A plucking motor of 1.2 kg hangs shaft down beside a string and is pushed towards it by a solenoid. The piece wanted carries the motor and takes the push. Origin: the motor's axis at its mounting face; y points away from the string, z up.

- Motor: 70 mm across, pilot 22 × 2 mm, four M4 threads on a 50 mm circle at 45°.
- Two hanging rods, 8 mm thick with M4 threads in their lower ends, stand at (±40, 27) on the level of the mounting face.
- The string passes at y = -49. The piece swings up to 5 mm towards it.
- The solenoid pushes with up to 10 N against a face of this piece at y = 58, x = 0, z = 15.
- A 12 mm inductive sensor reads the same face at x = 25, z = 15.
- An M4 bolt crosses that face at x = -27, z = 17. Its 7 mm nut is the forward stop. The face sinks about 1 mm during the swing.
- One a year.

The motor needs a level seat, and solenoid, sensor and stop need an upright face. One folded sheet gives both: 304, 3.04 mm thick, laser-cut, with its tab bent up at the back. The motor's 2 mm pilot sits fully inside that thickness.

The seat is a disc of 50 mm radius, cut off straight 38 mm in front of the axis. A full disc would reach past the string; this edge keeps 10 mm at rest and about 6 mm when swung in. Two ears of 8 mm radius surround the holes for the hanging rods. The pilot's hole is 22.3 mm.

The tab is 66 mm wide, because the sensor reaches out to 31 mm on one side and the stop nut as far on the other. It stands 30 mm high, so the sensor sees steel all round. The bolt passes through an upright slot, 9 × 4.8 mm, which lets the tab sink without rubbing.

The part in build123d (millimetres):

```python
"""Cradle plate. The origin lies on the motor's axis at the sheet's underside, so the motor's mounting face, the brief's datum, is at z = 3.04; the depth solenoid pushes on the tab at the back."""

import math
from build123d import *

T_PLATE = 6.35
T_SHEET = 3.04
CLEAR = {3: 3.4, 4: 4.5, 5: 5.5, 6: 6.6, 8: 9, 12: 13}
FOOT_H = 18.3
AXLE_Y = 77
AXLE_Z = 478
EYE_DROP = 32
HANGER_X = 40
HANGER_L = 96
YOKE_Z = AXLE_Z - EYE_DROP - T_PLATE
CRADLE_Z = YOKE_Z - HANGER_L
CRADLE_R, CRADLE_FRONT, TAB_W, TAB_H, TAB_Y = 50, 38, 66, 30, 58
EXCITER_Y = 50
EXCITER_D = 70
EXCITER_BOLT_R = 25
EXCITER_PILOT_D = 22
SHELF_Z = 380
DEPTH_Z = SHELF_Z - T_SHEET - FOOT_H
LIMIT_X = -27
LIMIT_Z = DEPTH_Z + 2
LIMIT_SLOT = (9, 4.8)
Z = Vector(0, 0, 1)
SIDES = (-1, 1)


def polar(r, angle):
    return r * math.cos(math.radians(angle)), r * math.sin(math.radians(angle))


def folded(plane, t, *line):
    """Section of sheet that is folded square at each corner of its middle line; the inside radius is one thickness."""
    line = [Vector(p) for p in line]
    left = [Z.cross((b - a).normalized()) * t / 2 for a, b in zip(line, line[1:])]
    out = [left[0], *(a + b for a, b in zip(left, left[1:])), left[-1]]
    with BuildSketch(plane) as section:
        Polygon(*[p - o for p, o in zip(line, out)], *[p + o for p, o in zip(line, out)][::-1], align=None)
        for p, a, b in zip(line[1:], left, left[1:]):
            inside = (a + b) * math.copysign(1, a.cross(b).Z)
            fillet(section.vertices().sort_by_distance(p + inside)[0], t)
            fillet(section.vertices().sort_by_distance(p - inside)[0], 2 * t)
    return section.sketch


ears = [(s * HANGER_X, AXLE_Y - EXCITER_Y) for s in SIDES]
with BuildPart() as plate:
    with BuildSketch():
        Circle(CRADLE_R)
        with Locations(ears):
            Circle(8)
        with Locations((0, -CRADLE_FRONT)):
            Rectangle(3 * CRADLE_R, CRADLE_FRONT + CRADLE_R - 6, align=(Align.CENTER, Align.MIN), mode=Mode.INTERSECT)
        Circle((EXCITER_PILOT_D + 0.3) / 2, mode=Mode.SUBTRACT)
        with Locations(*ears, *[polar(EXCITER_BOLT_R, 45 + 90 * k) for k in range(4)]):
            Circle(CLEAR[4] / 2, mode=Mode.SUBTRACT)
    extrude(amount=T_SHEET)
    extrude(folded(Plane.YZ, T_SHEET, (EXCITER_D / 2, T_SHEET / 2), (TAB_Y - T_SHEET / 2, T_SHEET / 2), (TAB_Y - T_SHEET / 2, TAB_H)), TAB_W / 2, both=True)
    with BuildSketch(Plane.XZ.offset(-TAB_Y)):
        with Locations((LIMIT_X, LIMIT_Z - CRADLE_Z + T_SHEET)):
            SlotOverall(*LIMIT_SLOT, rotation=90)
    extrude(amount=T_SHEET, mode=Mode.SUBTRACT)

result = plate.part
```
